The last gear in a delivery robot's wheel drive: three planets turn it from inside, and it turns the wheel.

- Planets: 24 teeth, module 1, 20° pressure angle, 10 mm wide. Their centres stand still on a 24 mm radius.
- The sun gear between them has 24 teeth. The drive must reduce 3:1.
- The wheel's aluminium drum has a recess 98 mm across and 3 mm deep for it. Six M4 screws come through the drum on a 43 mm radius and reach 7 mm into the gear.
- Torque at the wheel: 11.6 N m steady, 23 N m peak, in both directions, at 90 rpm.
- At assembly the planets slide in from the side, unseen.
- Greased for life.
- 300 a year.

With the planets' centres fixed, the ratio is ring to sun, so 3:1 asks for 72 teeth. That also fits the planets: 24 + 2 × 24 = 72. The pitch radius is 36 mm, and the peak puts 23 / 0.036 / 3 = 213 N on each planet's mesh. On a tooth 10 mm wide this bends its root with roughly 45 MPa.

That is little for steel, so wear decides the material. I take 42CrMo4, turned from tube, broached, then hardened and tempered to 34 HRC. The outside is ground afterwards to 97.96 mm, which centres the ring in its recess with 0.04 mm of play.

Six M4 threads run right through. About 3.8 mm of metal is left between them and the tooth roots, and 4 mm to the outside. The bore is chamfered by 1 mm at both ends, which eases the tooth tips in but doesn't line the teeth up. The chamfer opens to a radius of 36 mm and the planets' teeth reach 24 + 13 = 37 mm, so flat tooth ends can still meet where nobody can see them. Whoever fits the drum must push it on lightly and turn it to and fro by up to one tooth, 5°, until all three planets slip in, and never knock it on.

The part in build123d (millimetres):

```python
"""Ring gear."""

import math
from build123d import *

FIT = 0.04
LEAD = 0.5
HOUSING_SCREW_R = 61
MODULE = 1
SUN_TEETH = 24
PLANET_TEETH = 24
BACKLASH = 0.08
GEAR_W = 10
RING_TEETH = SUN_TEETH + 2 * PLANET_TEETH
RING_D = 98
RING_SCREW_R = 43
DRUM_SCREW_R = 69.5


def polar(r, angle):
    return r * math.cos(math.radians(angle)), r * math.sin(math.radians(angle))


HOUSING_SCREWS, RING_SCREWS, DRUM_SCREWS = ([polar(r, 60 * k) for k in range(6)] for r in (HOUSING_SCREW_R, RING_SCREW_R, DRUM_SCREW_R))


def holes(points, d, plane=Plane.XY, depth=None):
    """Round bars to cut with: right through, or so deep below the plane."""
    with BuildPart() as bars:
        with BuildSketch(plane):
            with Locations(*points):
                Circle(d / 2)
        extrude(amount=-depth if depth else 1500, both=not depth)
    return bars.part


def broken(*corners):
    """A turned outline as (radius, height) from (diameter, height); a third number chamfers that corner."""
    points, out = [Vector(c[0] / 2, c[1]) for c in corners], []
    for k, (corner, at) in enumerate(zip(corners, points)):
        beside = (points[k - 1], points[(k + 1) % len(points)])
        out += [at + (p - at).normalized() * corner[2] for p in beside] if len(corner) > 2 else [at]
    return [(round(p.X, 4), round(p.Y, 4)) for p in out]


def half_section(outline, plane=Plane.XZ):
    with BuildSketch(plane) as section:
        with BuildLine():
            Polyline(*outline, close=True)
        make_face()
    return section.sketch


def flank(teeth, r, thin):
    """Half the angle of an involute tooth at radius r, 20 degrees of pressure."""
    pitch, involute = MODULE * teeth / 2, lambda a: math.tan(a) - a
    base = pitch * math.cos(math.radians(20))
    return math.degrees((math.pi * MODULE / 2 - thin) / (2 * pitch) + involute(math.radians(20)) - involute(math.acos(min(base / r, 1))))


def ring_teeth():
    """The outline of the ring gear's bore, with a tooth on +x."""
    pitch, step = MODULE * RING_TEETH / 2, 360 / RING_TEETH
    radii = (pitch - MODULE, pitch, pitch + 1.25 * MODULE)
    return [polar(r, (k + 0.5) * step + s * flank(RING_TEETH, r, -BACKLASH)) for k in range(RING_TEETH) for s in (-1, 1) for r in radii[::-s]]


RING_BORE = MODULE * (RING_TEETH - 2) - 0.1
RING = broken((RING_BORE, 0, 1), (RING_D - FIT, 0, LEAD), (RING_D - FIT, GEAR_W, LEAD), (RING_BORE, GEAR_W, 1))  # the chamfers ease the tooth tips in; turning the drum lines the teeth up

with BuildPart() as ring:
    revolve(half_section(RING), Axis.Z)
    extrude(half_section(ring_teeth(), Plane.XY), GEAR_W, dir=(0, 0, 1), mode=Mode.SUBTRACT)
    add(holes(RING_SCREWS, 4), mode=Mode.SUBTRACT)

result = ring.part
```
